The robot's thigh ends in two prongs, one on either side of the knee. Each needs a cover for its rounded end, and one piece should serve both sides when turned half round. That makes 120 a year.

Take the knee axis as x, measured from the robot's middle, with z up the thigh. Inside each prong is a plate from x 66 to 77, of radius 46 about the axis, with a flat at z -45. An M3 thread enters that flat at x 71.5, y 0; allow for 6 mm of screw in it. On one of the two plates an 86 mm boss runs inward to x 56.

The lower leg turns between the prongs through 130° and is 61 to each side. The thigh's cover comes down to z 6, where it reaches x 87 and y ±74. A crease 1.5 wide and 0.8 deep runs down its outer face to that edge, at y ±40, and should carry on round the cheek.

Expect knocks from chairs and trolleys, indoors.

The cheek has to wrap a plate from below and stay clear of a moving leg 5 mm further in. Its inner face is at x 63, which leaves 2 to the leg. With a 2.5 wall, its inside is 0.5 from the plate.

It is a hollow shell sintered in PA12 powder and painted; a mould for this undercut form would need slides. The end is round about the knee axis at radius 77, and the top stops at 5.7, leaving a 0.3 seam.

The inner wall has an opening of radius 44, with straight sides up to the top edge, so the cheek slides up over the 86 boss. One M3 screw from below then holds it, through a 9.5 boss that seats on the plate's flat. The plate between its walls keeps it from turning. The walls alone wouldn't stop a knock from outside: the outer one is 4 to 7 from the plate and the inner one only 2 from the leg, so the cheek would be pushed onto the moving leg first. The outer wall therefore has two upright ribs inside, 2 thick, at y ±23 from z -30 to the top edge, reaching in to x 77.5. Pushed straight in, they meet the plate after 0.5, which leaves 1.5 to the leg.

Front and back are alike, so the same piece fits the other prong. A groove 1.5 wide and 0.8 deep runs round the outer face and continues the thigh's crease.

The model, in CadQuery:

```python
"""Knee cheek. The round end of either prong of the thigh."""

import math
import cadquery as cq

WALL = 2.5
THIGH_ROWS = [(-82, 80, -82, 82, 4), (-40, 85, -82, 82, 4), (20, 87, -82, 82, 4), (110, 91, -80, 82, 3.6), (170, 95, -78, 82, 3.3), (240, 98, -77, 84, 3), (305, 95, -73, 84, 3),
              (355, 90, -71, 80, 3.2), (388, 86, -66, 72, 3.4)]
CHEEK_R = 77
CHEEK_IN = 63
WINDOW_RIM, RIM_BEVEL = 68, (24, 16)  # where the bevels start in front and behind; their depth and width


def section(z, half, front, back, n, mid):
    """The outline of a skin at height z, widest at y = mid."""
    fine, spans = [], 16
    for k in range(401):
        t = k * math.pi / 400
        deep = front - mid if k < 200 else back - mid
        reach = (math.sin(t) ** n + abs(math.cos(t)) ** n) ** (-1 / n) if 0 < k < 400 else 1
        fine.append(cq.Vector(half * reach * math.sin(t) * (k < 400), mid + deep * reach * abs(math.cos(t)), z))
    run = [0]
    for a, b in zip(fine, fine[1:]):
        run.append(run[-1] + (b - a).Length)
    points = [fine[0]]
    for k in range(1, spans):
        s = run[-1] * k / spans
        i = max(j for j in range(400) if run[j] <= s)
        points.append(fine[i] + (fine[i + 1] - fine[i]) * ((s - run[i]) / (run[i + 1] - run[i])))
    points.append(fine[-1])
    step = run[-1] / spans
    return cq.Wire.assembleEdges([
        cq.Edge.makeSpline(
            [cq.Vector(s * p.x, p.y, z) for p in points],
            tangents=[cq.Vector(s * step, 0, 0), cq.Vector(-s * step, 0, 0)],
            parameters=list(range(spans + 1)),
            scale=False,
        )
        for s in (1, -1)
    ])


def even(rows, count):
    """Rows at even steps, on curves that pass through the given ones and never overshoot them."""
    steps = [math.hypot(b[0] - a[0], max(abs(v - u) for u, v in zip(a[1:4], b[1:4]))) for a, b in zip(rows, rows[1:])]
    rates = [[(v - u) / h for u, v in zip(a, b)] for a, b, h in zip(rows, rows[1:], steps)]
    slopes = [rates[0], *([2 * p * q / (p + q) if p * q > 0 else 0 for p, q in zip(a, b)] for a, b in zip(rates, rates[1:])), rates[-1]]
    out = []
    for i in range(count):
        s, k = i * sum(steps) / (count - 1), 0
        while k < len(steps) - 1 and s > steps[k]:
            s, k = s - steps[k], k + 1
        t, h = s / steps[k], steps[k]
        out.append([(1 + 2 * t) * (1 - t) ** 2 * a + t * (1 - t) ** 2 * h * p + t * t * (3 - 2 * t) * b + t * t * (t - 1) * h * q for a, b, p, q in zip(rows[k], rows[k + 1], slopes[k], slopes[k + 1])])
    return out


def inset(rows, wall):
    """The rows one wall further in. The ends run 1 mm past the skin."""
    out = []
    for k, row in enumerate(rows):
        a, b = rows[max(k - 1, 0)], rows[min(k + 1, len(rows) - 1)]
        leans = [math.atan2(way * (b[i] - a[i]), b[0] - a[0]) for i, way in ((1, 1), (2, -1), (3, 1))]
        lift = wall * math.sin(max(leans, key=abs)) ** 3
        if k in (0, len(rows) - 1):
            lift = 1 if k else -1
        half, front, back = ((wall - lift * math.sin(t)) / math.cos(t) for t in leans)
        out.append([row[0] + lift, row[1] - half, row[2] + front, row[3] - back, *row[4:]])
    return out


def body(rows, wall=0, count=14):
    """A smooth solid along z through rows; with wall, the room inside it."""
    rows = even([(*r, (r[2] + r[3]) / 2) for r in rows], count)
    return cq.Workplane(obj=cq.Solid.makeLoft([section(*r) for r in (inset(rows, wall) if wall else rows)]))


FAR = 500


def polar(r, angle):
    return r * math.cos(math.radians(angle)), r * math.sin(math.radians(angle))


def lobe(a, ra, b, rb):
    """Two circles and the tangents between them, in (y, z)."""
    way = math.degrees(math.atan2(b[1] - a[1], b[0] - a[0]))
    spread = math.degrees(math.acos((ra - rb) / math.dist(a, b)))

    def on(c, r, angle):
        u, v = polar(r, way + angle)
        return c[0] + u, c[1] + v

    return (
        cq.Workplane("YZ")
        .moveTo(*on(a, ra, spread))
        .threePointArc(on(a, ra, 180), on(a, ra, -spread))
        .lineTo(*on(b, rb, -spread))
        .threePointArc(on(b, rb, 0), on(b, rb, spread))
        .close()
    )


def thigh_skin(wall=0):
    """The end of one prong, with a bevelled rim in front and behind; a crease runs round its flank."""
    skin = body(THIGH_ROWS, wall)
    if not wall:
        crease = (
            lobe((0, -10), 42, (0, 236), 20).extrude(FAR)
            .cut(lobe((0, -10), 40.5, (0, 236), 18.5).extrude(FAR))
            .cut(body(THIGH_ROWS, 0.8))
        )
        skin = skin.cut(crease)
    inner, rim = CHEEK_IN + wall, WINDOW_RIM - wall / 3
    deep, wide = RIM_BEVEL
    prong = (
        cq.Workplane("XY", origin=(0, 0, -100))
        .polyline([
            (inner, -rim), (inner + wide, -rim - deep), (120, -rim - deep),
            (120, rim + deep), (inner + wide, rim + deep), (inner, rim),
        ])
        .close()
        .extrude(100 + THIGH_SEAM - 0.3 + wall)
    )
    return (
        skin
        .intersect(lobe((0, 0), CHEEK_R - wall, (0, FAR), 2 * CHEEK_R - wall).extrude(FAR))
        .intersect(prong)
    )


OUTPUT_D = 88  # the joint module's output flange
PLATE_IN = 66
PLATE_OUT = 77
PLATE_R = 46
CHEEK_SCREW = ((PLATE_IN + PLATE_OUT) / 2, 0, -PLATE_R - 3)  # M3x10: the middle of the face that its head bears on
GRIP = 4  # what lies between head and thread
CLEARANCE, COUNTERBORE = 3.4, 6.2
THIGH_SEAM = 6  # the covers end here to fit the printer

screw_boss = cq.Workplane("XY", origin=CHEEK_SCREW).workplane(offset=GRIP).circle(9.5 / 2).extrude(-60 - GRIP)
# ribs that meet the plate before a knock pushes the cheek onto the leg
ribs = (
    cq.Workplane("YZ", origin=(PLATE_OUT + 0.5, 0, 0))
    .pushPoints([(-23, (THIGH_SEAM - 30) / 2), (23, (THIGH_SEAM - 30) / 2)])
    .rect(2, THIGH_SEAM + 30)
    .extrude(FAR)
)
room = thigh_skin(WALL).cut(screw_boss).cut(ribs)

r = OUTPUT_D / 2
output = (
    cq.Workplane("YZ")
    .moveTo(-r, 0)
    .lineTo(-r, 20)
    .lineTo(r, 20)
    .lineTo(r, 0)
    .threePointArc((0, -r), (-r, 0))
    .close()
    .extrude(PLATE_IN)
)

result = (
    thigh_skin()
    .cut(room)
    .cut(output)
    .cut(cq.Workplane("XY", origin=CHEEK_SCREW).circle(COUNTERBORE / 2).extrude(-60))
    .cut(cq.Workplane("XY", origin=CHEEK_SCREW).circle(CLEARANCE / 2).extrude(GRIP))
)
```
